Spray nozzles hang below a drone on light tubes. Between each tube and the motor pod above it sits this part, which must give way when a nozzle strikes a plant or the ground, and then straighten by itself.
- The pod offers a flat seat, facing down, with two M3 threads 30 mm apart.
- Cooling fins on both sides leave a width of 24.8 mm.
- Each screw has a steel sleeve, 4.5 mm across, with a flange of 7.8 mm under the screw's head. The flange stops 3.4 mm from the seat.
- The tube is 16 mm outside. It needs a firm stop for its upper end, at least 35 mm below the seat.
- Tube, nozzles and hose weigh up to 0.2 kg.
- A cable tie, 4.8 mm wide, is drawn round the part to secure the tube.
- It faces sun, pesticide and 0 to 40 °C.
- 1,200 a year.

A hinge with a spring would meet the need in several pieces, all open to dirt. One piece of silicone rubber bends in every direction and comes back. It is compression moulded, which needs only a simple tool.

The part is 72 mm long and 22 mm across. Its lower 28 mm has a bore of 15.6 mm, which stretches over the 16 mm tube and grips it. That stretch is only 0.4 mm, so the cable tie, 6 mm above the lower end, must be fitted to keep a wet or snagged tube from slipping out. Above that the bore narrows to 12 mm. The step is the tube's stop, 44 mm below the seat, and the thicker wall of 5 mm is the part that flexes.

The foot is 44 x 24 mm, with round ends, and fits between the fins. It is 4 mm thick. The sleeves' flanges stop at 3.4 mm, so the rubber under them is squeezed by 15%: enough to hold, without being crushed. Its two holes, of 4.5 mm, fit the sleeves.

The part in CadQuery (millimetres):

```python
"""Stalk root."""

import cadquery as cq

STALK_SCREW_X = 15
STALK_D = 16
BOOT_D, BOOT_L, BOOT_GRIP, BOOT_FLANGE, BOOT_CORE = 22, 72, 28, 4, 12
BOOT_FOOT = (2 * STALK_SCREW_X + 14, BOOT_D + 2)
LIMITER_D = 4.5

boot = (
    cq.Workplane("XY")
    .slot2D(*BOOT_FOOT)
    .extrude(-BOOT_FLANGE)
    .faces(">Z")
    .workplane(origin=(0, 0, 0))
    .circle(BOOT_D / 2)
    .extrude(-BOOT_L)
    .faces(">Z")
    .workplane(origin=(0, 0, 0))
    .hole(BOOT_CORE)
    .faces("<Z")
    .workplane(origin=(0, 0, 0))
    .hole(STALK_D - 0.4, BOOT_GRIP)
    .faces(">Z")
    .workplane(origin=(0, 0, 0))
    .pushPoints([(STALK_SCREW_X, 0), (-STALK_SCREW_X, 0)])
    .hole(LIMITER_D, BOOT_FLANGE)
)

result = boot
```
